A belt motor stands out sideways from a machine's post, under a coated sheet-steel box of about 1.2 kg that lifts off for service. Design the plate that holds the box to the post's flat cover; 150 a year.

Measure back and up from the box's lower front corner, and out from the cover. Inside, the box is open from 1.5 to 142.5 back and 1.5 to 140.5 up. Its M3 screws come through the rear wall, 11 out, at 26 and 116 up, and through the floor, 11 out, at 27 and 117 back. The post offers M4 threads at (13, 25), (13, 125) and (69, 125), back and up.

The motor's bracket and belt pass through at 23 to 45 back and 38 to 102 up. Leads of 6 and 5 mm pass at 66 and 74 back, 23 up.

The box needs something to screw into on two sides, so the plate has two flanges, one along the rear and one along the bottom. It is laser cut from 1.5 mm steel, folded and powder coated.

The flanges lie against the inside of the box's rear wall and floor. The other two edges stay 1 mm short of its front and top, so that the box slides on without scraping: each way there are four coated faces, two on the box and two on the plate, and at 0.06 to 0.1 mm each they take 0.24 to 0.4 mm. That alone could use up a gap of 0.3 mm; 1 mm leaves at least 0.6 mm for errors in the folds. Each flange is 17 mm deep and leaves 6 mm beyond the screws at 11. Sheet of 1.5 mm is too thin for an M3 thread, so the four holes are 4.2 mm, for self-clinching nuts. The flanges stop short of their common corner, where the two bends would collide.

A single window, 63 x 92 mm, passes bracket, belt and both leads. It runs from 19 to 82 back and 13 to 105 up, and still leaves metal round the three 4.5 mm holes for the post's screws.

The model, in FreeCAD:

```python
"""Housing plate."""

import math

import FreeCAD as App
import Part
from FreeCAD import Vector

CLEAR = {3: 3.4, 4: 4.5, 5: 5.5, 6: 6.6, 8: 9}
CLINCH = {3: 4.2, 4: 5.4}  # holes for self-clinching nuts and standoffs
RIGHT = Vector(1, 0, 0)
BACK = Vector(0, 1, 0)
FRONT = Vector(0, -1, 0)
UP = Vector(0, 0, 1)


def both(half, about=0):
    return (about - half, about + half)


def grid(xs, ys, zs):
    """All points that these coordinates give; each is a number or several."""
    xs, ys, zs = (v if isinstance(v, (tuple, list)) else (v,) for v in (xs, ys, zs))
    return [Vector(x, y, z) for x in xs for y in ys for z in zs]


COVER_T = 1.5
HOUSING_Y = (586, 730)
HOUSING_Z = (415, 557)
HOUSING_D, HOUSING_H = HOUSING_Y[1] - HOUSING_Y[0], HOUSING_Z[1] - HOUSING_Z[0]
WINDOW_Y, WINDOW_Z, PLATE_SCREW = (605, 668), (428, 520), [(599, 440), (599, 540), (655, 540)]
HOUSING_SCREW = (11, 45)


def pins(points, way, d, length):
    return [Part.makeCylinder(d / 2, length, p, way) for p in points]


def folded(corner, t, flange, web, way, sweep):
    """Sheet with one bend at the corner: a flange along X and a web along way; the inside radius is one thickness."""

    def at(u, v):
        return corner + RIGHT * u + way * v

    r = 2 * t
    outer = r - r * math.sqrt(0.5)
    inner = r - t * math.sqrt(0.5)
    edges = [
        Part.LineSegment(at(flange, 0), at(r, 0)),
        Part.Arc(at(r, 0), at(outer, outer), at(0, r)),
        Part.LineSegment(at(0, r), at(0, web)),
        Part.LineSegment(at(0, web), at(t, web)),
        Part.LineSegment(at(t, web), at(t, r)),
        Part.Arc(at(t, r), at(inner, inner), at(r, t)),
        Part.LineSegment(at(r, t), at(flange, t)),
        Part.LineSegment(at(flange, t), at(flange, 0)),
    ]
    return Part.Face(Part.Wire([e.toShape() for e in edges])).extrude(sweep)


def housing_holes(inset=0):
    """Screw places on the back and on the underside of the motor housing."""
    x, spread = HOUSING_SCREW
    return grid(x, HOUSING_D - inset, both(spread, HOUSING_H / 2)), grid(x, both(spread, HOUSING_D / 2), inset)


t, edge, flange = COVER_T, COVER_T + 1, 17  # front and top stand 1 short of the box, for four coats and the folds
back_start = 3 * t + 1.5
bottom_end = HOUSING_D - 3 * t - 1.5
back = folded(Vector(0, HOUSING_D - t, back_start), t, flange, HOUSING_D - t - edge, FRONT,
              UP * (HOUSING_H - edge - back_start))
bottom = folded(Vector(0, edge, t), t, flange, HOUSING_H - edge - t, UP, BACK * (bottom_end - edge))
plate = back.fuse(bottom).removeSplitter()

window = Part.makeBox(t, WINDOW_Y[1] - WINDOW_Y[0], WINDOW_Z[1] - WINDOW_Z[0],
                      Vector(0, WINDOW_Y[0] - HOUSING_Y[0], WINDOW_Z[0] - HOUSING_Z[0]))
window = window.makeFillet(2, [e for e in window.Edges if abs(e.Length - t) < 1e-6])

holes = pins([Vector(0, y - HOUSING_Y[0], z - HOUSING_Z[0]) for y, z in PLATE_SCREW], RIGHT, CLEAR[4], t)
for points, way in zip(housing_holes(t), (FRONT, UP)):
    holes += pins(points, way, CLINCH[3], t)

result = plate.cut([window] + holes)
Part.show(result)
```
